The turning frame of a vacuum lifter is a square ring of 50 mm tube, 300 mm clear inside, and this part ties it to the hub in its middle. From the ring's centre, a 60 mm spindle rises through the part; the spindle's 115 mm flange lies below and a 270 mm disc above, joined through the part by six M10 screws on a 90 mm circle. Eight 24.4 mm latch holes go through the disc on a 210 mm circle, the first in line with a screw; a plunger drops 10.5 mm into one of them, to 1.5 mm above the part, and keeps the frame from turning. With the load off centre, the worst side of the ring pulls down with 5.2 kN, and twice that must leave no bend; rain and stone slurry fall into the ring, and 200 parts a year are needed.

A flat 300 mm square, laser-cut from S355 and welded in along the ring's walls, closes the gap with one part. It rests on the spindle's flange, so when the load hangs flat its weight bears on steel and doesn't hang on the screws.

For thickness I take a strip as wide as the flange, held at flange and ring, 92.5 mm apart. Its moment is 5.2 kN x 92.5/2 = 240 N m. In 10 mm plate that is 125 MPa, or 250 at twice the load. By the same sum 8 mm would reach 390 MPa, above the 355 MPa yield.

The middle hole is 60.4 mm for the spindle, and the six screw holes are 11 mm. The corners are cut off by 10 mm, which leaves four openings where water and slurry drain. They don't drain the disc's latch holes: with only these openings the plate would shut all eight from below, and slurry packed deeper than 1.5 mm would keep the plunger from going home, so a loaded frame could turn free. So the plate has eight 26 mm holes on a 210 mm circle, one under each latch hole; four lie midway between flange and ring, where the strip's moment is near zero, and four toward the corners, outside the strips, so 10 mm still does. The six screws also let the disc sit 60 degrees round, which would shut the latch holes again, so it is fitted with daylight through all eight. Powder coat goes on with the welded frame.

The part in CadQuery (millimetres):

```python
"""Floor plate."""

import cadquery as cq

TUBE = 50
RING = 400
FLOOR_T, FLOOR_CORNER = 10, 10
FLANGE_PCR = 45
FLANGE_COUNT = 6
PILOT_HOLE = 60.4
INDEX_R, INDEX_COUNT = 105, 8  # the disc's latch holes
DRAIN = 26

result = (
    cq.Workplane("XY")
    .rect(RING - 2 * TUBE, RING - 2 * TUBE)
    .extrude(FLOOR_T)
    .edges("|Z")
    .chamfer(FLOOR_CORNER)  # the corners drain
    .cut(cq.Workplane("XY").circle(PILOT_HOLE / 2).extrude(FLOOR_T))
    .cut(
        cq.Workplane("XY")
        .polarArray(FLANGE_PCR, 0, 360, FLANGE_COUNT)
        .circle(11 / 2)
        .extrude(FLOOR_T)
    )
    .cut(  # slurry falls through from the latch holes
        cq.Workplane("XY")
        .polarArray(INDEX_R, 0, 360, INDEX_COUNT)
        .circle(DRAIN / 2)
        .extrude(FLOOR_T)
    )
)
```
